Each track of our small loader runs on a box frame. This part is the frame's inner side. x runs forward from a point 2 mm behind the track's middle, z up from the ground.

M2 screws hold five wheel axles against it, at (-58.5, 15) and at x = -40, -22.5, -5 and 12.5 with z = 11.5. Two mounting feet, 3.4 thick, meet it at x = -48 and 30, undersides at z = 17.4. A cross tie, 1.2 thick with its top at z = 21.5, meets it at x = -35.

The drive motor, 20.4 across, crosses the plate's plane. Its axis starts at (-45.5, 42) and falls 15° forward; its tags end 59 along it. Its gearbox, 23 high, crosses the plane too, from 11 behind that start to 26 along the axis. The frame's roof lies 11.8 above that axis. A nose hood joins along (22.5, 10.2), (24.2, 18.1), (33.4, 15.7) and (37.7, 31.9).

One axle may take 40 N, half of it here. Wet sand. 600 a year.

All the interfaces lie in one plane, so this is a flat laser-cut plate of 1.21 mm DC01, welded into the frame and painted.

It is a low strip, from z = 10.2 to 21.5 at the rear. Further forward its top edge drops to pass 0.8 mm under the motor, then a post rises to the roof 5 mm ahead of the motor's tags.

The roller holes, 2.2 mm, would have only 0.2 mm of metal below them at that lower edge. Round lobes of 2.4 mm radius leave 1.3 mm all round.

The strip is thinnest at the front roller's hole, under the motor. With 20 N there, between the feet, the bending moment is 20 × 60.5 × 17.5 / 78 = 270 N·mm, which gives about 47 MPa.

Slots for the feet and the tie locate them for welding. The rear foot's slot is open at the top edge, the front one's at the lower edge.

CAD program (CadQuery, mm):

```python
"""Frame plate."""

from math import cos, radians, sin, tan
import cadquery as cq

WALL = 1.21
HEAVY = 3.42
TAB = 5  # a welded sheet finds its place by tabs of this length
SLIP = 0.2
BELLY_Z = 14.5
KEEL = 12
DEADRISE = 13
BRACKET_X = (-48, 30)
BRACKET_Y = 24.5
FOOT_TAB = 4
SKIRT_Z = BELLY_Z + (BRACKET_Y - KEEL) * tan(radians(DEADRISE))
BELT_T = 5
SPROCKET = (-45.5, 42)
FRAME_FALL = 15
FRAME_Z = 10.2
PANEL_S = (29.5, 83)
PANEL_N = (-1.5, 11.8)
SEAM_N = -5
TIE_Z = 21.5
TIE_TAB = -35
ROLLERS = 5
ROLLER_X = -40
ROLLER_PITCH = 17.5
ROLLER = 13
IDLER = 20
REAR_IDLER_X = -58.5
CAN = 20.4


def slots(size, *at):
    """Makes the cutters of the slots for tabs of that size."""
    return cq.Workplane("XZ").pushPoints(at).rect(size[0] + SLIP, size[1] + SLIP).extrude(-WALL)


def on_slope(s, n=0):
    """The point (x, z) at s along the falling frame and n above it."""
    a = radians(FRAME_FALL)
    return SPROCKET[0] + s * cos(a) + n * sin(a), SPROCKET[1] - s * sin(a) + n * cos(a)


def corner(x, z):
    """Selects the plate's upright edge at that corner of the outline."""
    return cq.selectors.NearestToPointSelector((x, WALL / 2, z))


ROLLER_AT = [(ROLLER_X + k * ROLLER_PITCH, BELT_T + ROLLER / 2) for k in range(ROLLERS)]
REAR_IDLER_AT = (REAR_IDLER_X, BELT_T + IDLER / 2)
FRAME_SEAM = [(22.5, FRAME_Z), on_slope(73.5, SEAM_N), on_slope(PANEL_S[1], SEAM_N)]
FRAME_TAIL = [(REAR_IDLER_X - 6, FRAME_Z), (REAR_IDLER_X - 6, TIE_Z)]
TIE_END = (-17, TIE_Z)
CAN_END = on_slope(64, -CAN / 2 - 0.8)
LOBE = 2.4  # round each roller screw

plate = (
    cq.Workplane("XZ")
    .polyline([
        *FRAME_TAIL,
        TIE_END,
        on_slope(57, -CAN / 2 - 0.8),
        CAN_END,
        on_slope(64, PANEL_N[1]),
        on_slope(PANEL_S[1], PANEL_N[1]),
        *FRAME_SEAM[::-1],
    ])
    .close()
    .extrude(-WALL)
    .edges(corner(*FRAME_TAIL[0]) + corner(*CAN_END))
    .fillet(2)
    .edges(corner(*FRAME_TAIL[1]) + corner(*TIE_END))
    .fillet(5)
)

lobes = cq.Workplane("XZ").pushPoints(ROLLER_AT[:-1]).circle(LOBE).extrude(-WALL)
axle_holes = cq.Workplane("XZ").pushPoints([REAR_IDLER_AT, *ROLLER_AT[:-1]]).circle(2.2 / 2).extrude(-WALL)

result = (
    plate.union(lobes)
    .cut(axle_holes)
    .cut(slots((TAB, WALL), (TIE_TAB, TIE_Z - WALL / 2)))
    .cut(slots((FOOT_TAB, 2 * HEAVY), (BRACKET_X[0], SKIRT_Z + HEAVY), (BRACKET_X[1], SKIRT_Z)))  # they run out at the upper and the lower edge
)
```
